At two points a live heat sink is screwed to an earthed housing, and something has to keep them apart. Datum is the heat sink's rear face. The sink is 10 mm thick there, with a hole of 9 mm in its middle that widens slightly toward both faces. An earthed steel sleeve, 6 mm across, runs through the hole and takes the whole clamping force of the screw. Only a light spring presses the sink onto your part.

Behind the sink stands a cast boss, 11 mm across. Its height can still be set, for a gap between 2 and 3 mm. Another insulator fills the front half of the hole.

Live metal must stay 1.5 mm from earthed metal. The sink carries 14 V, with brief surges, and may reach 150 °C. We need 60,000 a year.

Two jobs meet in one small ring: a collar separates sink and boss, and a spigot centres the sink round the sleeve.

The collar is 2.2 mm thick, more than the 1.5 mm asked for, and the boss is cast to suit. At 14 mm across it overhangs the 11 mm boss by about 1.4 mm all round, so the path over its edge is longer still.

The spigot is 9.8 mm across at its root and 9.6 at its tip, for a hole of 10 mm instead of 9. It is 4.8 mm long, so it cannot meet the insulator from the other side. Through the gap left there, a 9 mm hole would put the sink 1.5 mm from the sleeve, less up to 0.3 mm of play: 1.2 mm, which misses the 1.5 mm asked for by 0.3 mm. The 10 mm hole leaves 2 - 0.3 = 1.7 mm. So the sink's designer is asked to widen the hole to 10 mm, and the other insulator's designer to make its spigot 1 mm larger across.

The bore is 6.2 mm at the tip and opens by 1° a side toward the collar, which frees the moulding core and passes the 6 mm sleeve.

Compression-moulded BMC suits 150 °C. With only a spring pressing on it, its brittleness does no harm.

CAD program (FreeCAD, mm):

```python
"""Support bush."""

import math
import FreeCAD as App
import Part
from FreeCAD import Vector

BLOCK_EAR_R = 7
SUPPORT_HOLE, SUPPORT_BUSH, SUPPORT_SPIGOT = 10, (6.2, 2 * BLOCK_EAR_R, 2.2), 4.8  # the bush's bore, outside and length


def tan(degrees):
    return math.tan(math.radians(degrees))


def round_rim(shape, r, z, radius):
    """Round the circular edge of radius r at height z."""
    rim = [e for e in shape.Edges if isinstance(e.Curve, Part.Circle)
           and abs(e.Curve.Radius - r) < 1e-4 and abs(e.Curve.Center.z - z) < 1e-4]
    return shape.makeFillet(radius, rim)


def bush(bore, outside, length, spigot):
    """An insulating collar below z = 0, and above it a spigot for a support's hole."""
    corners = [
        (bore / 2 + (length + spigot) * tan(1), -length),
        (outside / 2 - 0.1, -length),
        (outside / 2, 0),
        (SUPPORT_HOLE / 2 - 0.1, 0),
        (SUPPORT_HOLE / 2 - 0.2, spigot),
        (bore / 2, spigot),
    ]
    points = [Vector(x, 0, z) for x, z in corners]
    profile = Part.Face(Part.makePolygon(points + points[:1]))
    part = profile.revolve(Vector(0, 0, 0), Vector(0, 0, 1), 360)
    part = round_rim(part, outside / 2 - 0.1, -length, 0.5)
    return round_rim(part, SUPPORT_HOLE / 2 - 0.2, spigot, 0.4)


result = bush(*SUPPORT_BUSH, SUPPORT_SPIGOT)
Part.show(result)
```
